On a robot's vertical shaft, 25 mm in diameter and hardened, this part ends the upward travel when it meets the 42 mm end of the nut above, pushed by up to 950 N. The lowest 30 mm of the shaft belong to the gripper and must stay free; with the shaft fully raised, the nut's end is 19 mm above them. The part also carries a rubber ring 40 mm across and 4 mm thick on its upper face, which may not touch the nut within the travel, is wiped and splashed, and must come off for service; 400 a year.

A hardened shaft is poor to drill or groove, so the collar clamps. It is a ring 12 mm high with a 25 mm bore, a 2 mm slit and one M4 pinch screw 17 mm from the axis. With about 3 kN in the screw and the closed side of the ring as hinge, each half presses with roughly 6 kN; at a friction of 0.15 that holds 1.8 kN, against 950 N. A crash at full speed could still slide it.

The outside diameter follows from the screw: its sunk head reaches 22.4 mm from the axis, so 45 mm keeps it inside the outline, where it can't catch a hose. That also leaves a full seat for the 40 mm rubber ring. It is turned from 303 bar, which cuts well and doesn't rust under splashes, then drilled, tapped and slit. All rims have a 0.5 mm chamfer.

The model, in CadQuery:

```python
"""Stop collar."""

import cadquery as cq

CLEARANCE = {3: 3.4, 4: 4.5, 5: 5.5, 6: 6.6, 8: 9}
LEAD_IN = 0.5
SHAFT_D = 25
COLLAR_D = 45
COLLAR_H = 12
COLLAR_SLIT = 2
PINCH_Y = 17
PINCH_SEAT = 5
PINCH_HEAD_D = 7.5

collar = (
    cq.Workplane("XY")
    .circle(COLLAR_D / 2)
    .circle(SHAFT_D / 2)
    .extrude(COLLAR_H)
    .edges("%CIRCLE")
    .chamfer(LEAD_IN)
)
slit = cq.Workplane("XY").box(COLLAR_SLIT, COLLAR_D, 2 * COLLAR_H, centered=(True, False, True))

seat = (PINCH_SEAT, PINCH_Y, COLLAR_H / 2)
pinch = cq.Workplane("YZ", origin=seat)
head = pinch.circle(PINCH_HEAD_D / 2).extrude(20)
clearance = pinch.circle(CLEARANCE[4] / 2).extrude(-PINCH_SEAT)
thread = pinch.circle(2).extrude(-30)
pocket = cq.Workplane("XY", origin=seat).box(COLLAR_D, COLLAR_D, PINCH_HEAD_D, centered=(False, False, True))

result = collar.cut(slit).cut(head).cut(clearance).cut(thread).cut(pocket)
```
